This shaft lifts the mower's cutting deck. It crosses the sealed hull, is turned by two levers inside and carries a link at each end outside. Yearly need: 20,000.

Take x from its middle; everything is the same on both sides. Lever hubs sit at x = 26 to 40, with a bore that narrows outward from 10.4 to 10.15, and take a 4 mm pin at x = 35.5, along the arm or across it. Plain bushes of 10 mm bore lie at 149 to 159, each with a 10 x 1.2 O-ring behind it. Link eyes, 10.15 in bore, lie at 160 to 169, with a 4 mm cross hole at 164.5, square to the link.

With the deck down, the levers lean 14.6 degrees back from upright, and the links' cross holes 60 degrees back. The shaft turns by 50 degrees. If the lift jams, each lever pushes with 215 N, square to its arm and 49 mm from the axis. The shaft goes in endwise, and the rings and bushes slide on after it. Outside it is wet.

The bushes fix the diameter at 10 mm, and the jammed lift is its hardest load. Each lever bends the shaft with 215 N x 120 mm = 26 Nm. I run the levers' 4 mm holes along their arms, so they lie in the neutral plane and take only about a tenth of the stiffness. Across the arms they would take about two thirds. At 10 mm diameter the stress is then about 290 MPa, so the stainless 304 must be cold-drawn bright bar, with a yield of about 400, and not annealed.

The bar is sawn to 342 mm, which leaves 2 mm beyond each link. Its drawn surface serves as the bearing and sealing face, so only the ends are turned.

The O-rings must pass the ends and the links' holes unhurt. Both ends are coned down to 8.6 over 2 mm, and all four holes are countersunk to 5.2. One jig drills the holes, which sets the 45.4 degrees between the two pairs.

The model, in build123d:

```python
"""Cross shaft. Its ends are coned and its holes countersunk, so that the O-rings pass them unhurt."""

import math
from build123d import *

SIDES = (1, -1)
X, Y, Z = Vector(1, 0, 0), Vector(0, 1, 0), Vector(0, 0, 1)
LINK_X = 160
LINK_T = 9
LINK_DOWN = 60
LINK_SWING = 50
CROSS_LEAD = (2, 0.7)
CROSS_SINK = 5.2
CROSS_D, CROSS_PIN, LEVER_X, LEVER_ARM, LEVER_W, CARRIAGE_PIN = 10, 4, 26, 45, 12, 6
STROKE = 2 * LEVER_ARM * math.tan(math.radians(LINK_SWING / 2))


def bends(points):
    """Each corner of an outline that runs anticlockwise: its place, radius, the way in and the way out."""
    spots = [Vector(p[0], p[1]) for p in points]
    return [(p, (*points[k], 0)[2], (p - spots[k - 1]).normalized(), (spots[(k + 1) % len(spots)] - p).normalized()) for k, p in enumerate(spots)]


def outline(points):
    """A face from corners (x, y, radius)."""
    ends = []
    for p, r, a, b in bends(points):
        half = math.radians(a.get_angle(b)) / 2
        ends.append((p - a * (r * math.tan(half)), p + (b - a).normalized() * (r / math.cos(half) - r), p + b * (r * math.tan(half))) if r else (p,))
    edges = []
    for here, following in zip(ends, ends[1:] + ends[:1]):
        edges += [Edge.make_three_point_arc(*here)] if len(here) > 1 else []
        edges.append(Edge.make_line(here[-1], following[0]))
    return Face(Wire(edges))


def peg(at, way, d, length, draft=0.0):
    """A boss or a hole: d across where it starts, and widening by the draft."""
    plane = Plane(at, z_dir=way)
    return Solid.make_cone(d / 2, d / 2 + length * math.tan(math.radians(draft)), length, plane) if draft else Solid.make_cylinder(d / 2, length, plane)


def revolved(points):
    """A profile (r, z, corner radius) turned about z."""
    return Solid.revolve(Plane.XZ * outline(points), 360, Axis.Z)


CROSS_L = 2 * (LINK_X + LINK_T) + 4
LEVER_HUB = 14
LINK_WAY = Y.rotate(Axis.X, -LINK_DOWN)
LEVER_LEAD = math.degrees(math.asin((LEVER_W + CARRIAGE_PIN) / 2 / math.hypot(LEVER_ARM, STROKE / 2)))  # each lever is pushed by a pin that lies behind it
LEVER_WAY = Z.rotate(Axis.X, LEVER_LEAD - LINK_SWING / 2)


def cross_holes():
    """Where each pin passes through the cross shaft, and along which way. The levers' pins lie along the levers, in the shaft's neutral plane."""
    return [(s * (LINK_X + LINK_T / 2), X.cross(LINK_WAY)) for s in SIDES] + [(s * (LEVER_X + LEVER_HUB - 4.5), LEVER_WAY) for s in SIDES]


r, end, (long, deep) = CROSS_D / 2, CROSS_L / 2, CROSS_LEAD
with BuildPart() as shaft:
    add(Rot(0, 90, 0) * revolved([(0, -end), (r - deep, -end), (r, long - end), (r, end - long), (r - deep, end), (0, end)]))
    add([peg(X * x - way * 6, way, CROSS_PIN, 12) for x, way in cross_holes()], mode=Mode.SUBTRACT)
    add([peg(X * x + way * (k * (r - 1)), way * k, CROSS_SINK - 2, 2, 45) for x, way in cross_holes() for k in SIDES], mode=Mode.SUBTRACT)

result = shaft.part
```
